Our electricians open the tap-off box's door by hand, often in gloves, after turning a separate key latch. Design the grip. It sits over an opening in the door, so it also has to keep the box at IP54.

The datum is the centre of that opening, on the outer face of the 1.5 mm door. The opening is 48 mm wide and 144 mm high. Four 4.5 mm holes lie 40 mm to each side and 82 mm above and below, reached from inside the door. A 2 mm foam sheet goes between door and grip and wants about 30% squeeze.

Behind the door, the latch's hook swings to within 36.6 mm of the outer face. In front, 69 mm is free before the box exceeds its depth limit. Pushing the door shut against its gasket takes up to 205 x 342 / 609 = 115 N at the grip. Indoor use, 500 a year.

A grip recessed through the door gives the fingers depth without standing far out, but it opens a hole in an IP54 door. So frame and finger pocket are one closed moulding in flame-retardant glass-filled PA6.

The pocket is 42 x 138 mm, room for four gloved fingers. Its floor is 14 mm behind the door's face, and wedge ribs on both sides rise to 22 mm in front, so fingers reach 36 mm deep. The pocket's outside ends at 16.5 mm, well clear of the latch's hook. Its walls lean out by 1°, so the mould opens straight.

The 110 x 198 mm frame has a 6 mm bevel. Four bosses stand on the door and hold the frame's edge 1.4 mm off it, which squeezes the 2 mm foam by 30%. They also take the closing push. Blind 3.5 mm cores, 12.2 mm deep, take 4.2 x 13 tapping screws from inside, which enter by 11.5 mm.

Walls are about 2.5 mm, and the ribs are cored from behind to avoid thick sections that would sink.

CAD program (CadQuery, mm):

```python
"""Handle."""

from math import radians, tan
import cadquery as cq

THIN_GAP = 1.4
DRAFT = 0.6
SKIN = 2.5
BOSS = 8.8
PILOT = 3.5
PM = (-1, 1)
HANDLE_W = 110
HANDLE_H = 198
HANDLE_BEVEL = 6
POCKET_W, POCKET_H, RIB_W = 42, 138, 17
HANDLE_T, RIB_T, POCKET_D = 14, 8, 14
HANDLE_SCREWS = [(40 * i, 82 * j) for i in PM for j in PM]


def facing(z):
    """A workplane at z[0] that looks towards z[1]."""
    return cq.Workplane(cq.Plane((0, 0, z[0]), (1, 0, 0), (0, 0, 1 if z[1] > z[0] else -1)))


def pad(x, y, z, draft=0, r=0):
    """A rectangle extruded from z[0] to z[1], drafted that way; r rounds its corners."""
    outline = cq.Sketch().rect(x, y)
    if r:
        outline = outline.vertices().fillet(r)
    return facing(z).placeSketch(outline).extrude(abs(z[1] - z[0]), taper=draft)


def bosses(d, z, places, draft):
    """Round bosses from z[0] to z[1], drafted that way."""
    height = abs(z[1] - z[0])
    boss = cq.Solid.makeCone(d / 2, d / 2 - height * tan(radians(draft)), height)
    return facing(z).pushPoints(places).eachpoint(lambda loc: boss.moved(loc), True)


def wedge(side, z, start, foot, crest, length):
    return (
        cq.Workplane("XY", origin=(side * (start + foot / 2), 0, z))
        .rect(foot, length)
        .workplane(offset=RIB_T)
        .center(side * (0.2 + (crest - foot) / 2), 0)
        .rect(crest, length - 0.4)
        .loft(ruled=True)
    )


under, inner = HANDLE_T - SKIN, POCKET_W / 2

handle = (
    pad(HANDLE_W, HANDLE_H, (THIN_GAP, HANDLE_T), 1)
    .faces(">Z").edges().chamfer(HANDLE_BEVEL)
    .intersect(pad(HANDLE_W, HANDLE_H, (THIN_GAP, HANDLE_T), 1, 3))
)
hollow = (
    pad(HANDLE_W - 2 * SKIN, HANDLE_H - 2 * SKIN, (THIN_GAP, under), 1)
    .faces(">Z").edges().chamfer(HANDLE_BEVEL - 1.5)
)
handle = handle.cut(hollow)
handle = handle.union(pad(POCKET_W + 2 * SKIN, POCKET_H + 2 * SKIN, (under, -POCKET_D - SKIN), 1, 3))

for side in PM:  # wedge ribs beside the pocket, cored from behind
    handle = handle.union(wedge(side, HANDLE_T, inner, RIB_W, 5, POCKET_H))
    handle = handle.cut(wedge(side, under, inner + SKIN, RIB_W - 3.5, 1.5, POCKET_H - 2 * SKIN))

pocket = (
    pad(POCKET_W, POCKET_H, (HANDLE_T, -POCKET_D), 1)
    .faces("<Z").edges("|Y").fillet(3)
)
handle = handle.cut(pocket)

handle = handle.union(bosses(BOSS, (under, 0), HANDLE_SCREWS, DRAFT))
handle = handle.cut(bosses(PILOT, (0, under + 0.7), HANDLE_SCREWS, DRAFT))

result = handle
```
